The front panel of a machine base is a channel profile, open at both ends. This part closes one end, so that no edge or wiring shows, and holds the panel to the side wall. Datum: the front end of the base's side wall, at its underside; forward and up are positive.

- Panel outline (forward, up): 30/0, 30/47, 47/56, 47/73, 10/110, and back to the wall's top at 110.
- Panel: M3 threads at 25/5, 42/65 and 6/105.
- Side wall, flush with the panel's end: M4 threads 7.5 behind the datum, 36 and 84 up.
- Operators' hands and sleeves brush past it.
- Needed for both ends of the base: 400 a year.

The panel's end face dictates most of the outline. The two cheeks alone hold the panel to the base, but a hand's push on it acts in their own plane, so flat sheet is enough. I use 1.52 mm DC01, laser cut. The side wall and panel are flush, which lets one flat piece lie on both without a joggle.

It laps 15 mm back over the side wall. That puts the two M4 screws in the middle of the lap and ties the panel's end to the wall as well as covering it. The holes are plain clearance, 3.4 and 4.5 mm, so the five screws need not line up exactly.

All corners are rounded to 1.5 mm, and the piece is small enough to tumble, which takes the laser's edge off before painting. With no bends and no threads it has no hand: the same cheek fits either end.

CAD program (CadQuery, mm):

```python
"""Fascia cheek. y = 0 is the middle of the side wall's length and forward is -y, so the wall's front end, the brief's datum, lies at y = -325; z counts up from the wall's underside."""

import cadquery as cq

CLEAR = {3: 3.4, 4: 4.5, 5: 5.5, 6: 6.6, 8: 9, 12: 13}
SHEET = 1.52
SIDE_L = 650
BASE_H = 110
CHEEK_SCREW_H = (36, 84)
FASCIA_Y = -355
NOSE_Y = -372
UNDERCUT_H = 47
NOSE_H = (56, 73)
SLOPE_RUN = BASE_H - NOSE_H[1]  # 45 degrees
FASCIA_OUTLINE = [(-SIDE_L / 2, 0), (FASCIA_Y, 0), (FASCIA_Y, UNDERCUT_H), (NOSE_Y, NOSE_H[0]), (NOSE_Y, NOSE_H[1]), (NOSE_Y + SLOPE_RUN, BASE_H), (-SIDE_L / 2, BASE_H)]
FASCIA_PORTS = [(-350, 5), (-367, 65), (-331, 105)]
CHEEK_LAP = 15
CHEEK_SCREW_Y = -SIDE_L / 2 + CHEEK_LAP / 2

back = -SIDE_L / 2 + CHEEK_LAP
cheek = (
    cq.Workplane("YZ")
    .polyline([(back, BASE_H), *FASCIA_OUTLINE[-2:0:-1], (back, 0)])
    .close()
    .extrude(SHEET / 2, both=True)
    .edges("|X")
    .fillet(1.5)
    .faces(">X")
    .workplane(origin=(0, 0, 0))
    .pushPoints(FASCIA_PORTS)
    .hole(CLEAR[3])
    .pushPoints([(CHEEK_SCREW_Y, h) for h in CHEEK_SCREW_H])
    .hole(CLEAR[4])
)

result = cheek
```
